- Three motor leads, 1.3 across at 2.1 pitch, come out of a motor's side and run along it under a plastic cover. This part holds them down and shuts a window in the cover above.
- Datum: the plane of the motor's side, z = 0, outward positive, with the window's centre as origin.
- Motor's side: from where the leads come out to 1.8 past the window's centre it is a drafted casting, which lies 0.09 to 0.16 below z = 0 under this part. Beyond that it is flat, at z = 0.
- Leads: they run along the side, 0.1 above z = 0, with their tops at z = 1.4.
- Cover: its underside is at z = 4.5. The window is 7.6 along the leads and 8 across. Two stop ribs hang from the cover, 11 apart along the leads and centred on the window.
- Room across the leads: 13. An earth wire, 1.4 across, runs through it on one side and leaves 4.8 from the window's centre there.
- The cover is screwed down over it, and nothing else may fasten it.
- IP50, warm and dry.
- Yearly need: 20,000.

With no fastener allowed, the cover itself must hold the part by squeezing it. That asks for rubber, and NBR suits the warm, dry place. The block is 4.8 high in a 4.5 room, so screwing down the cover presses it by 0.3 where the motor's side lies at z = 0. Over the drafted casting the room is 4.59 to 4.66, which leaves a squeeze of 0.21 to 0.14. The block's height and the cover's room may therefore stray by less than 0.14 together before the seal opens. That is too little: moulded rubber of this height strays by about 0.2 even in a good class, and the cover's room by about 0.1. As drawn, some blocks will lie loose and not shut the window. The block must be 5.1 high, with GROMMET_SQUEEZE at 0.6. The squeeze over the casting is then at least 0.44 - 0.3 = 0.14. At most it is 0.6 + 0.3 = 0.9 where the side is flat, or 17% of the height, which NBR bears. The earth wire has 6.5 - 4.8 - 1.4 = 0.3 to give way where the rubber swells.

It is 11 long, to fill the space between the stop ribs, and 9.6 wide. That overlaps the window by 1.7 at each end and 0.8 at each side. A wider block would press on the earth wire.

The top is dished by 1.1 over the window's own outline. The squeeze then falls on the rim, where the seal is needed, and the middle doesn't bulge out through the opening.

Three grooves run along the underside at 2.1 pitch, 1.3 wide and 1.4 high with round tops, so they fit the leads and the rubber between them still reaches the motor's side. Being open below, they let the block be laid over leads that are already soldered. They also let the mould core pull straight out.

The model, in CadQuery:

```python
"""Lead grommet. Holds the three phase leads down and shuts the window; drawn free, with z = 0 on the frame."""

import cadquery as cq

LEAD_D = 1.3
LEAD_PITCH = 2.1
SIDE_H = 5.5
SIDE_WALL = 1
WINDOW_L = 7.6
WINDOW_W = 8
WINDOW_R = 0.6
GROMMET_L, GROMMET_W, GROMMET_DISH, GROMMET_SQUEEZE = 11, 9.6, 1.1, 0.3

height = SIDE_H - SIDE_WALL + GROMMET_SQUEEZE
grommet = (
    cq.Workplane("XY")
    .box(GROMMET_L, GROMMET_W, height, centered=(True, True, False))
    .edges("|Z")
    .fillet(0.8)
)
dish = (
    cq.Workplane("XY", origin=(0, 0, height - GROMMET_DISH))
    .box(WINDOW_L, WINDOW_W, GROMMET_DISH, centered=(True, True, False))
    .edges("|Z")
    .fillet(WINDOW_R)
)
leads = (
    cq.Workplane("YZ")
    .rarray(LEAD_PITCH, 1, 3, 1)
    .slot2D(2 * LEAD_D + 0.2, LEAD_D, 90)
    .extrude(GROMMET_L, both=True)
)

result = grommet.cut(dish).cut(leads)
```
